Two safety scanners at the foot of a forklift's mast watch the floor on the fork side. Each needs a stand that keeps its beam level.

- Datum: midway between two M5 threads, 60 mm apart across the truck, in the top face of a steel cross plate. The plate reaches 15 mm in front of them and 30 mm behind.
- The scanner's flat back faces the nose and lies 37.5 mm behind the datum. Its four M5 threads are 70 mm apart across, at heights of 66 and 106 mm, and its screws enter from the nose side.
- The beam leaves 23 mm above the plate; nothing may stand in front of it.
- The scanner is 102 mm wide and weighs 1.2 kg.
- Jolts from floor joints must not shift its aim.
- 240 a year.

The scanner's back is upright and the plate is level, so one bend joins them. The stand is an angle of S235, 100 mm wide, laser-cut, bent and then drilled.

It stays wholly behind the scanner's back, so the beam has a clear view toward the forks. The foot is 52.5 mm deep. It starts at the plate's front edge and overhangs the rear edge by 7.5 mm, which brings the upright leg to the scanner. The leg rises 121 mm, 15 mm past the upper screws.

A scanner of 1.2 kg would hang safely on thinner sheet. I use 6 mm because a leg that springs at every floor joint would tip the beam, and stiffness grows with the cube of thickness.

All six holes are plain 5.5 mm. The foot's screws go in from above, ahead of the leg, where a key reaches them.

CAD program (build123d, mm):

```python
"""Scanner stand.

x runs across from the stand's middle, y from the truck's nose toward the forks, z up from the floor.
The brief's datum, midway between the plate's two threads, is at (0, 1642.5, 72).
"""

from build123d import *

GROUND = 40
FLOOR_T = 15
FLOOR_TOP = GROUND + FLOOR_T
SCANNER_TOP = 268
SCANNER_BACK = 120
SCANNER_PITCH = (70, 40)
SCANNER_HANGERS = ((-30, 80), (30, 80))
HANGER_T = 6
REAR_SCANNER_BACK = 1680
REAR_SCANNER_DROP = 55
MAST_Y = 1740
CHANNEL = (135, 53, 12.7, 22.8)
MAST_FRONT = MAST_Y - CHANNEL[0] / 2
FOOT_TIE_Z = FLOOR_TOP + 2
FOOT_TIE_T = 15
FOOT_TIE_W = 45
FOOT_Z = FOOT_TIE_Z + FOOT_TIE_T
CLEAR = {3: 3.4, 4: 4.5, 5: 5.5, 6: 6.6, 8: 9, 10: 11, 12: 13.5, 16: 17.5}
CUT = Mode.SUBTRACT


def grid(width, height, centre=(0, 0)):
    return [(centre[0] + i * width / 2, centre[1] + k * height / 2) for i in (-1, 1) for k in (-1, 1)]


def facing(point, way):
    """A place whose z points along way."""
    return Plane(origin=point, z_dir=way).location


def on(z, points):
    return [Pos(x, y, z) for x, y in points]


def outline(*corners):
    """A face through (u, v) or (u, v, radius)."""
    with BuildSketch() as face:
        Polygon(*[c[:2] for c in (corners if sum(a[0] * b[1] - a[1] * b[0] for a, b in zip(corners, corners[1:] + corners[:1])) > 0 else corners[::-1])], align=None)
        for u, v, radius in (c for c in corners if len(c) == 3):
            fillet(face.vertices().sort_by_distance((u, v, 0))[0], radius)
    return face.sketch


def strip(thickness, radius, *points):
    """The section of a bent sheet: points run along one face, and the metal lies to their left."""
    ways = [(Vector(b) - Vector(a)).normalized() for a, b in zip(points, points[1:])]
    near, far = [], []
    for point, before, after in zip(points, ways[:1] + ways, ways + ways[-1:]):
        turn, mean = before.cross(after).Z, (before + after).normalized()
        other = Vector(point) + Vector(-mean.Y, mean.X) * (thickness / mean.dot(after))
        radii = [(), ()] if abs(turn) < 1e-9 else [(radius + thickness,), (radius,)][::1 if turn > 0 else -1]
        near.append((*point, *radii[0]))
        far.append((other.X, other.Y, *radii[1]))
    return outline(*near, *far[::-1])


def rod(diameter, z0, z1, places=(Pos(),), mode=Mode.ADD):
    with Locations(*[place * Pos(0, 0, (z0 + z1) / 2) for place in places]):
        Cylinder(diameter / 2, z1 - z0, mode=mode)


def drill(diameter, depth, places):
    rod(diameter, -depth, 0, places, CUT)


SCANNER_SCREWS = grid(*SCANNER_PITCH, (0, SCANNER_TOP - 55))
ON_STAND = Pos(0, REAR_SCANNER_BACK + SCANNER_BACK, -REAR_SCANNER_DROP) * Rot(0, 0, 180)
STAND_HOLES = [(x, MAST_FRONT - FOOT_TIE_W + 15) for x, _ in SCANNER_HANGERS]

with BuildPart() as stand:
    front, top = MAST_FRONT - FOOT_TIE_W, SCANNER_TOP - REAR_SCANNER_DROP - 20
    section = strip(HANGER_T, 8, (front, FOOT_Z), (REAR_SCANNER_BACK, FOOT_Z), (REAR_SCANNER_BACK, top))
    extrude(Plane.YZ * section, 50, both=True)
    drill(CLEAR[5], HANGER_T, on(FOOT_Z + HANGER_T, STAND_HOLES))
    drill(CLEAR[5], HANGER_T, [ON_STAND * facing((x, SCANNER_BACK + HANGER_T, z), (0, 1, 0)) for x, z in SCANNER_SCREWS])

result = stand.part
```
